This rail carries one end of an indoor transformer's core and coils on the case's floor pan. Make 800 a year.

Datum: the pan's top face, at the middle of its depth, on the rail's midline. The pan is flat for 157 mm to front and back, then bends up into lips. Those carry the weight, so count on support only at the rail's ends.

Two M10 weld bolts stand up through the rail, 119 mm behind the datum and 95 mm before it. Their heads, 20 across and 4 high, sit underneath. Each bolt holds a rubber pad 50 mm square, which needs a flat seat. The bolts rise 33 mm above that seat, and a cord passes over them with its underside 57.5 mm above the pan. One rail also needs an upright side to weld a gusset to.

The load is 950 N, shared by the two pads, jolts included.

The rail must bridge from lip to lip, stay low and hide two bolt heads. A hat section in 2 mm DC01 does all three. It is laser-cut, given four bends, spot-welded to the pan and powder coated with it.

- **Top:** 58 wide, which leaves exactly 50 flat between the bends for the pads.
- **Height:** 18. The bolts then end 51 above the pan, 6.5 below the cord, and there is 16 inside for the 4 mm heads.
- **Length:** 313, which stops 0.5 short of each lip's bend.
- **Brims:** 20 wide on each side, for the spot welds.
- **Holes:** 10.2, close on the M10 bolts.

With 475 N on each pad and support at the ends only, the largest moment is 27 N m, at the bolt 61.5 from its end. The section there, less its hole, has a modulus of about 1,300 mm³, so the stress is about 21 MPa.

The part in OpenSCAD (millimetres):

```openscad
// Base rail. Hat section under the rubber mounts

$fn = 96;

SIDES = [-1, 1];
CASE_D = 320;
SKIN = 1.5;  // cover, panels and pan; also their inside bend radius
WALL = 2;  // end walls and rails; also their inside bend radius
RAIL_W = 58;
RAIL_H = 18;
RAIL_BRIM = 20;
RAIL_L = CASE_D - 4 * SKIN - 1;  // up to the bends of the lips, which carry the weight to the walls
MOUNT_Y = 107;
MOUNT_HOLE = 10.2;
CORE_Y = 12;

brim = RAIL_W / 2 + RAIL_BRIM;
eps = 0.1;

// All that lies under the upper skin of the hat, with room to spare beside and below the brims
module under_hat() {
    spare = 10 * WALL;
    offset(r = 2 * WALL) offset(delta = -2 * WALL)  // outside of the upper bends
        offset(r = -WALL) offset(delta = WALL)  // inside of the lower bends
            union() {
                translate([-brim - spare, -spare])
                    square([2 * (brim + spare), spare + WALL]);
                translate([-RAIL_W / 2, -spare])
                    square([RAIL_W, spare + RAIL_H]);
            }
}

// Section of the sheet, WALL thick, cut off at the ends of the brims
module section() {
    intersection() {
        difference() {
            under_hat();
            offset(r = -WALL) under_hat();
        }
        translate([-brim, -WALL])
            square([2 * brim, RAIL_H + 2 * WALL]);
    }
}

difference() {
    rotate([90, 0, 0])
        linear_extrude(height = RAIL_L, center = true)
            section();
    for (s = SIDES)
        translate([0, CORE_Y + s * MOUNT_Y, -eps])
            cylinder(h = RAIL_H + 2 * eps, d = MOUNT_HOLE);
}
```
